This is one of two folding blades on a small drone rotor that turns anticlockwise, seen from above. Spin flings the blade out; by hand it folds aside. Datum: the blade's pivot axis and the face of the post it stands on.

- The pivot is 5 mm from the rotor's axis, with the twin blade's pivot opposite. The rotor must measure 128 mm across the tips.
- The pivot is a shoulder screw: shoulder 2.6 in diameter and 3.15 long, head 4.4 across and 0.8 high. The blade must swing freely on it.
- The twin's root, 10 mm away, must not be touched with both blades straight out.
- Hover is at 8,200 rpm with 0.3 N of lift a blade; the most is 12,000 rpm with 0.65 N.
- Blades are knocked against grass and furniture, and replaced by the owner.
- Yearly need: 400,000.

At 12,000 rpm a blade of about 0.9 g, with its centre near 30 mm radius, pulls with 0.0009 × 0.03 × 1,257² = 43 N. On the 2.6 mm shoulder, over 3 mm of bore, that is 5.5 MPa. Nylon with 30% glass carries it easily, and is stiff enough for a thin blade. It is injection moulded.

The root is a disc 7 mm across and 4 high. Its bore of 2.85 turns freely, and a 1 mm recess takes the screw's head; the shoulder leaves 0.15 mm of end play.

The blade reaches 59 mm from the pivot. Its pitch falls from 20° near the root to 9° at the tip, because the tip moves faster through the same downwash. The chord is widest, about 15 mm, between 20 and 30 mm out. Thickness drops from 2.2 mm to 0.8, which still fills in the mould. Behind the rounded nose, only the last 1 mm of chord thins further, to a 0.3 mm trailing edge.

The part in build123d (millimetres):

```python
"""Blade CCW."""

import math
from functools import cache
from build123d import *

PLAY = 0.25  # in plain bearings, on the diameter
ROOT_D, ROOT_H, ROOT_RECESS, SHOULDER_D = 7, 4, 1, 2.6
BLADE = [
    (2.7, 1.7, -1.7, 12, 2.2, 2),
    (6, 3, -3.2, 19, 1.7, 2.2),
    (12, 4.8, -6.3, 20, 1.2, 2.7),
    (20, 5.8, -8.8, 17.5, 1, 3),
    (30, 5.6, -9, 14.5, 0.9, 3.2),
    (40, 4.6, -7.8, 12, 0.85, 3.3),
    (50, 3.3, -5.8, 10, 0.8, 3.4),
    (56, 2.4, -4.2, 9, 0.8, 3.4),
    (59, 0.8, -3.2, 9, 0.8, 3.4),
]
CAMBER, BLADE_STEP = 0.04, 3
BLADE_WALL, BLADE_NOSE, BLADE_TAIL, BLADE_LAND = 0.8, 0.2, 1, 0.3  # the least wall that fills, between an elliptic nose of that share of the chord and a tail that tapers to its land
tan = lambda degrees: math.tan(math.radians(degrees))
cos = lambda degrees: math.cos(math.radians(degrees))


def spot(u, v, w, axis):
    """A point of an outline (u, v) that lies at w along the axis."""
    return Vector(*{"Z": (u, v, w), "Y": (u, w, v), "X": (w, u, v)}[axis])


def corners(points):
    """Each corner (u, v, radius) of a closed outline, with the directions that enter and leave it."""
    flat = [Vector(p[0], p[1]) for p in points]
    return [(p, (p - flat[k - 1]).normalized(), (flat[(k + 1) % len(flat)] - p).normalized(), points[k][2] if len(points[k]) > 2 else 0) for k, p in enumerate(flat)]


def outline(points, w=0, axis="Z"):
    """A closed wire through the corners, each rounded by its radius."""
    edges, ends, place = [], [], lambda p: spot(p.X, p.Y, w, axis)
    for p, a, b, r in corners(points):
        half = math.radians(a.get_angle(b)) / 2
        ends.append((p - a * (r * math.tan(half)), p + (b - a).normalized() * (r / math.cos(half) - r) if r else None, p + b * (r * math.tan(half))))
    for (start, middle, end), after in zip(ends, ends[1:] + ends[:1]):
        if middle is not None:
            edges.append(Edge.make_three_point_arc(place(start), place(middle), place(end)))
        if (after[0] - end).length > 1e-6:
            edges.append(Edge.make_line(place(end), place(after[0])))
    return Wire(edges)


def turned(profile, at=(0, 0), axis="Z"):
    """The profile (radius, w) revolved about the axis through at."""
    section = Face(outline(profile, 0, "Y"))
    return Plane(spot(*at, 0, axis), z_dir=spot(0, 0, 1, axis)).location * Solid.revolve(section, 360, Axis.Z)


def join(*solids):
    add(list(solids))


def eased(rows, step):
    """Rows at even steps of their first number, on curves through the given ones that never overshoot."""
    rates = [[(v - u) / (b[0] - a[0]) for u, v in zip(a, b)] for a, b in zip(rows, rows[1:])]
    slopes = [rates[0], *([2 * p * q / (p + q) if p * q > 0 else 0 for p, q in zip(a, b)] for a, b in zip(rates, rates[1:])), rates[-1]]
    count, found = round((rows[-1][0] - rows[0][0]) / step), []
    for i in range(count + 1):
        s = rows[0][0] + i * (rows[-1][0] - rows[0][0]) / count
        k = min(sum(r[0] <= s for r in rows), len(rows) - 1) - 1
        h = rows[k + 1][0] - rows[k][0]
        t = (s - rows[k][0]) / h
        found.append([(1 + 2 * t) * (1 - t) ** 2 * a + t * (1 - t) ** 2 * h * p + t * t * (3 - 2 * t) * b + t * t * (t - 1) * h * q for a, b, p, q in zip(rows[k], rows[k + 1], slopes[k], slopes[k + 1])])
    return found


def blade_line(row, share, side=0):
    """A point of a section, from the leading edge (0) to the trailing edge (1): on the back (1), the camber line or the face (-1)."""
    x, lead, trail, pitch, thick, z = row
    y, full = lead + (trail - lead) * share, 2.6 * share**0.5 * (1 - share)  # the greatest thickness lies at a third of the chord
    wall = BLADE_WALL * (1 - max(1 - share / BLADE_NOSE, 0) ** 2) ** 0.5 if share < 1 else BLADE_LAND
    return Vector(x, y, z + y * tan(pitch) + CAMBER * (lead - trail) * 4 * share * (1 - share) + side * (wall + (thick - BLADE_WALL) * full) / cos(pitch) / 2)


def blade_section(row):
    """One curve round the nose, and the tail."""
    steps, tail = [k / 6 for k in range(-6, 7)], 1 - BLADE_TAIL / (row[1] - row[2])
    points = [blade_line(row, tail * step**2, math.copysign(1, step)) for step in steps]
    return Wire([Edge.make_spline(points, parameters=steps), *Wire.make_polygon([points[-1], blade_line(row, 1, 1), blade_line(row, 1, -1), points[0]], close=False).edges()])


@cache
def make_blade_ccw():
    """The blade that turns anticlockwise."""
    r, bore = ROOT_D / 2, (SHOULDER_D + PLAY) / 2
    with BuildPart() as blade:
        join(Solid.make_loft([blade_section(row) for row in eased(BLADE, BLADE_STEP)]))
        join(turned([(0, 0), (r - 0.05, 0, 0.3), (r, ROOT_H / 2), (r - 0.05, ROOT_H, 0.3), (0, ROOT_H)]))
        with Locations((0, 0, ROOT_H)):
            CounterBoreHole(bore, r - 1.05, ROOT_RECESS)
    return blade.part


result = make_blade_ccw()
```
